Please design the roof of a drone hub, 150 a year. It closes a 50 mm high box and takes the arms' bending with the floor. From the hub axis, x forward, in mm:
- Eight arm brackets, 36 × 47, centred at radius 166, at 22.5° and every 45°; M4 threads at ±11 along and ±17.5 across.
- M4 standoffs at radius 120 on the axes and 84 on the diagonals.
- Side panels 2 thick, inner face at 173, every 45° from 0°, each with two 14 mm tabs at ±22.
- An M6 antenna at (−34, −127).

An octagonal power board, 134 over its corners, must lift out from below. Hands must also reach each arm's plug, 63 to 72 out, and its cable clip's screw, 100 out. A foam gasket, radius 161 to 172, lies on top. At full thrust every arm pushes inward here with 960 N.

The plate works as a ring in compression. Eight pushes of 960 N make a hoop force of 960 / (2 sin 22.5°) = 1,250 N. At its narrowest, outside a window, the ring is 77 mm wide, so 2 mm of 7075 sees about 8 MPa on average. That leaves the middle free to be cut away.

A 148 mm hatch passes the 134 mm board with 7 mm all round. Eight windows, 32 mm wide, run out from it to radius 107, so fingers reach the plugs and a driver reaches the clip screws. Four of the tongues left between the windows take the inner standoffs. Corners where hatch and windows meet are rounded at 4 mm.

It is routed from flat sheet, with the panel slots 2.2 mm wide and round-ended to suit the cutter. The bracket holes are 4.5 mm for M4, so the plate settles onto brackets that are already aimed from below.

The model, in build123d:

```python
"""Upper plate."""

import math
from build123d import *

ARMS = 8
ARM_STEP = 360 / ARMS
ARM_ANGLES = [ARM_STEP * (k + 0.5) for k in range(ARMS)]
UP = (0, 0, 1)
SIDES = (1, -1)
CORNERS = [(1, 1), (-1, 1), (-1, -1), (1, -1)]
CLEAR = {3: 3.4, 4: 4.5, 5: 5.5, 6: 6.6}  # ISO 273 medium
HUB_R = 184  # to the brackets' outer faces
HUB_FLAT = 50
ROOF_T = 2
WINDOW_R, WINDOW = 82, (50, 32, 8)  # fingers reach the arm plugs and their clips through these
HATCH_R = 74  # the power board lifts out through this
PANEL_R = 173
PANEL_T = 2
PANEL_PLAY = 0.2
TAB_X = 22
TAB_W = 14
DOME_POST_R, INNER_POST_R = 120, 84
MAST_X = 212
TONGUE_W = 28
STUB_AT = (-34, -127)
BRACKET_L = 36
BRACKET_R = HUB_R - BRACKET_L / 2
BRACKET_BOLT_X, BRACKET_BOLT_Y = 11, 17.5
BRACKET_BOLTS = [(BRACKET_BOLT_X * i, BRACKET_BOLT_Y * j) for i, j in CORNERS]


def polar(r, angle):
    return r * math.cos(math.radians(angle)), r * math.sin(math.radians(angle))


def on_each_arm(r, points):
    return [tuple(Vector(r + x, y).rotate(Axis.Z, a))[:2] for a in ARM_ANGLES for x, y in points]


DOME_POSTS = [polar(DOME_POST_R, 90 * k) for k in range(4)]
INNER_POSTS = [polar(INNER_POST_R, 45 + 90 * k) for k in range(4)]
ROOT_BOLTS = on_each_arm(BRACKET_R, BRACKET_BOLTS)
UPPER_HOLES = {CLEAR[4]: ROOT_BOLTS + DOME_POSTS + INNER_POSTS, CLEAR[6]: [STUB_AT]}


def hub_plate_outline(holes, tongue=False):
    with BuildSketch() as outline:
        Polygon(*[Vector(HUB_R, -s * HUB_FLAT / 2).rotate(Axis.Z, a) for a in ARM_ANGLES for s in SIDES], align=None)
        if tongue:
            with Locations((MAST_X / 2, 0)):
                SlotCenterToCenter(MAST_X, TONGUE_W)
        fillet(outline.vertices().filter_by(lambda v: v.X < MAST_X - 1), 6)
        with PolarLocations(PANEL_R + PANEL_T / 2, ARMS), Locations((0, TAB_X), (0, -TAB_X)):
            SlotCenterToCenter(TAB_W, PANEL_T + PANEL_PLAY, rotation=90, mode=Mode.SUBTRACT)
        for d, places in holes.items():
            with Locations(*places):
                Circle(d / 2, mode=Mode.SUBTRACT)
    return outline.sketch


with BuildPart() as plate:
    extrude(hub_plate_outline(UPPER_HOLES), ROOF_T, dir=UP)
    with BuildSketch() as hatch:
        Circle(HATCH_R)
        with PolarLocations(WINDOW_R, ARMS, ARM_ANGLES[0]):
            RectangleRounded(*WINDOW)
        fillet(hatch.vertices().filter_by(lambda v: math.hypot(v.X, v.Y) < HATCH_R + 1 and abs(v.Y) > 1), 4)
    extrude(amount=ROOF_T, mode=Mode.SUBTRACT)

result = plate.part
```
